This is the white front cover of a delivery robot's shoulder and screen tower. Datum: the robot's axis on the floor; x across.

- Below: a light ring, radius 286, top at 421. Above: a roof of radius 271 from 1307.
- Rear cover: meets it in the plane through the axis, radius 286. Its tongues, at radii 282 to 283.8, reach 6 forward.
- Display behind: front corners at radius 265.5, heights 635 to 1177.
- Opening for a curved dark pane: 296 wide, 655 to 1183 high, lower corners R110. The pane's face has radius 269.1 and is bonded from behind. From 1183 up, a control head 290 wide takes its place.
- Light bar 96 x 16, upright, at height 578.
- Fixings from behind: a sheet 202 forward, at x ±150, height 618, and x ±152.5, height 1256; brackets 174 forward, at x ±190, height 459.
- Shelf bay behind the tower, from 204 forward; its floor is at 476 at the seam with the rear cover.
- Knocks and cleaning agents. 2,400 a year.

One piece nearly 900 high, with bosses, rebates and a visible skin, is a job for injection moulding at 2,400 a year. ABS takes the knocks and comes in white.

The wall is 4.2, more than a cover needs for strength, because of the melt's path. It enters behind the light bar, at about 619, and must flow about 770 to the top, round the window's foot and through the narrow strips beside it. That is about 183 times the wall; at 3 mm it would be 257. The sprue is drilled out, and the light bar's lens hides the 6 mm hole. The lens's rebate is 1.9 deep. With walls square to the skin, which leans 5 degrees there, its lower end would undercut the mould's forward draw by 0.17. So the walls open outward by 6 degrees, which leaves that end a degree of draft; the gap round the lens widens from 0.6 at the rebate's floor to 0.8 at its mouth.

The skin narrows from 286 at the shoulder to 271 at the tower. Its inside, at 266.8, passes the display's corners by 1.3. Round the opening the wall is cut back from behind to a rim of about 1.8, 5.6 wide, which covers the pane's edge.

Rebates at the seam take the rear cover's tongues. Six drafted bosses for thread-forming screws end on the sheet and the brackets, so no screw shows.

CAD program (CadQuery, mm):

```python
"""Front shell."""

import math
import cadquery as cq

SHELL_WALL = 4.2
SEAM, BOND = 0.6, 0.1  # gap between covers; glue line
LAP, LAP_GAP, LAP_DRAFT = 6, 0.2, 1  # at an upright seam, half the wall of the rear cover laps inside the front one
BOSS_D, PILOT_D, BOSS_DRAFT = 7.6, 3.4, 0.55  # bosses for 4.2 thread-forming screws
SIDES = (-1, 1)
RING_Z = 399
RING_TOP = 421
RING_R = 286
LENS_W = 16
LENS_SLOT = 11
HIGH_LENS_L = 96
HIGH_LENS_Z = 578
LENS_DRAFT = 6  # of the rebate's walls: the skin leans 5 there, and the mould draws straight forward
SHOULDER_Z, FLARE_Z, NECK_Z, TOWER_R = 476, 495, 665, 271
SHOULDER_DRAFT = 2.2  # the level edge of the bay rises both ways from the seam
BAY_FRONT, BAY_ROUND, EDGE_Y = -204, 120, -208.5  # the shell's edges round the shelf bay
ROOF_Z = 1386
HEAD_ROUND = 78.5
ARC_Z = ROOF_Z - HEAD_ROUND
HEAD_HALF, PANE_HALF, PANE_Z, PANE_TOP, PANE_ROUND = 145, 148, 655, 1183, 110
PANE_R = TOWER_R - 1.9
PANE_SEAT = 5
GATE_HOLE = 6
PROFILE_D = 20
UPRIGHT_Y = -190
FOOT_UP = (28, 60)
SHELL_FOOT_X, SHELL_FOOT_Y = 190, 174
SHEET_T = 2
SHEET_Y = UPRIGHT_Y - PROFILE_D / 2 - SHEET_T
SHELL_BOSSES = [(s * x, z) for x, z in ((150, 618), (152.5, 1256)) for s in SIDES]  # x, z
FOOT_BOSSES = [(s * SHELL_FOOT_X, RING_Z + FOOT_UP[1]) for s in SIDES]


def facing(y):
    """The upright plane at y, seen from the front: its x and y are the robot's x and z."""
    return cq.Workplane("XZ", origin=(0, y, 0))


def outline(*corners):
    """A polygon of corners (u, v) or (u, v, radius)."""
    points = [c[:2] for c in corners]
    sketch = cq.Sketch().polygon(points + points[:1])
    for u, v, radius in (c for c in corners if c[2:]):
        nearest = cq.selectors.NearestToPointSelector((u, v, 0))
        sketch = sketch.reset().vertices(nearest).fillet(radius)
    return sketch.reset()


def oblong(w, h, r, at=(0, 0)):
    """A rectangle with corners of radius r."""
    return cq.Sketch().push([at]).rect(w, h).reset().vertices().fillet(r).reset()


def turned(*corners):
    """The body of revolution about z of corners (r, z) or (r, z, radius)."""
    return cq.Workplane("XZ").placeSketch(outline(*corners)).revolve(360, (0, 0, 0), (0, 1, 0))


def boss(x, y, z, length, within):
    """A drafted screw boss with its tip at y, running forward into a wall."""
    spread = length * math.tan(math.radians(BOSS_DRAFT))
    return (
        turned((PILOT_D / 2, 0), (BOSS_D / 2, 0), (BOSS_D / 2 + spread, length), (PILOT_D / 2 - spread, length))
        .rotate((0, 0, 0), (1, 0, 0), 90)
        .translate((x, y, z))
        .intersect(within)
    )


def between(a, b, z):
    """The radius at height z of the line from a to b, both (r, z)."""
    return a[0] + (b[0] - a[0]) * (z - a[1]) / (b[1] - a[1])


def tower_r(z):
    return between((RING_R, FLARE_Z), (TOWER_R, NECK_Z), z)


def lens_plane(radius, z, depth):
    """The floor of a light bar's rebate, its x running up the skin."""
    up = cq.Vector(0, radius(z) - radius(z + 1), 1).normalized()
    out = cq.Vector(0, -up.z, up.y)
    return cq.Plane(origin=cq.Vector(0, -radius(z), z) - out * depth, xDir=up, normal=out)


HIGH_LENS = lens_plane(tower_r, HIGH_LENS_Z, 1.9)
BOTTOM_PAST = 80  # how far a room runs on past an open end


def front_body(inset=0):
    """The skin of the shoulder and the front tower."""
    past = BOTTOM_PAST if inset else 0
    return turned(
        (0, RING_TOP + SEAM - past),
        (RING_R - inset, RING_TOP + SEAM - past),
        (RING_R - inset, FLARE_Z, 300 - inset),
        (TOWER_R - inset, NECK_Z, 400 + inset),
        (TOWER_R - inset, ARC_Z - SEAM + past),
        (0, ARC_Z - SEAM + past),
    )


def bay():
    """The front of the shelf bay, open to both sides, that is cut out of the skin."""
    top = ARC_Z + 2 * BOTTOM_PAST
    floor = SHOULDER_Z + abs(BAY_FRONT) * math.tan(math.radians(SHOULDER_DRAFT))

    def front(z):
        return between((BAY_FRONT, SHOULDER_Z + BAY_ROUND), (EDGE_Y, ARC_Z), z)

    # the floor's slope is set at BAY_FRONT
    profile = outline((front(floor), floor, BAY_ROUND), (0, SHOULDER_Z), (0, top), (front(top), top))
    return cq.Workplane("YZ").placeSketch(profile).extrude(400, both=True)


def u_window(grow=0, top=PANE_TOP):
    """The outline of the black panel."""
    half, foot = PANE_HALF + grow, PANE_Z - grow
    return outline((-half, foot, PANE_ROUND + grow), (half, foot, PANE_ROUND + grow), (half, top), (-half, top))


HIGH_GATE = HIGH_LENS.toWorldCoords((HIGH_LENS_L / 2 - 7, 0, 0))  # under the light bar


def shell_laps():
    """The front shell's rebates for the rear shell's two tongues."""
    outer, tip = RING_R - (SHELL_WALL + LAP_GAP) / 2 + LAP_GAP, -LAP - 3 * LAP_GAP
    draft = LAP * math.tan(math.radians(LAP_DRAFT))
    inner, foot, top = RING_R - SHELL_WALL - 1, RING_TOP, SHOULDER_Z + 1
    return (
        cq.Workplane("XY", origin=(0, 0, foot))
        .polyline([(inner, SEAM), (outer, SEAM), (outer - draft, tip), (inner + draft, tip)])
        .close()
        .extrude(top - foot)
        .mirror("YZ", union=True)
    )


def pane_rebate():
    drum = cq.Workplane("XY", origin=(0, 0, FLARE_Z)).circle(PANE_R + BOND).extrude(ARC_Z - FLARE_Z)
    return facing(-200).placeSketch(u_window(PANE_SEAT + SEAM, PANE_TOP + SEAM)).extrude(90).intersect(drum)


def front_shell_moulding():
    rear_half = cq.Workplane("XY", origin=(0, -SEAM / 2, 0)).box(1400, 700, 3400, centered=(True, False, True))
    head = cq.Workplane("XY", origin=(0, 0, PANE_TOP)).box(
        2 * HEAD_HALF, 1400, ARC_Z - PANE_TOP, centered=(True, True, False)
    )
    lens = oblong(HIGH_LENS_L + 2 * SEAM, LENS_W + 2 * SEAM, 4 + SEAM)
    lens_slot = oblong(HIGH_LENS_L - 16, LENS_SLOT, 2, at=(-5, 0))
    shell = (
        front_body()
        .cut(front_body(SHELL_WALL))
        .cut(rear_half)
        .cut(bay())
        .cut(shell_laps())
        .cut(pane_rebate())
        .cut(facing(-200).placeSketch(u_window()).extrude(90))
        .cut(head)
        .cut(cq.Workplane(HIGH_LENS).placeSketch(lens).extrude(5, taper=-LENS_DRAFT))
        .cut(cq.Workplane(HIGH_LENS).placeSketch(lens_slot).extrude(-5))
    )
    within = front_body(SHELL_WALL - 1)
    for x, z in SHELL_BOSSES:
        shell = shell.union(boss(x, SHEET_Y, z, 40, within))
    for x, z in FOOT_BOSSES:
        shell = shell.union(boss(x, -SHELL_FOOT_Y, z, 45, within))
    return shell


gate = facing(HIGH_GATE.y).center(0, HIGH_GATE.z).circle(GATE_HOLE / 2).extrude(8, both=True)

result = front_shell_moulding().cut(gate)
```
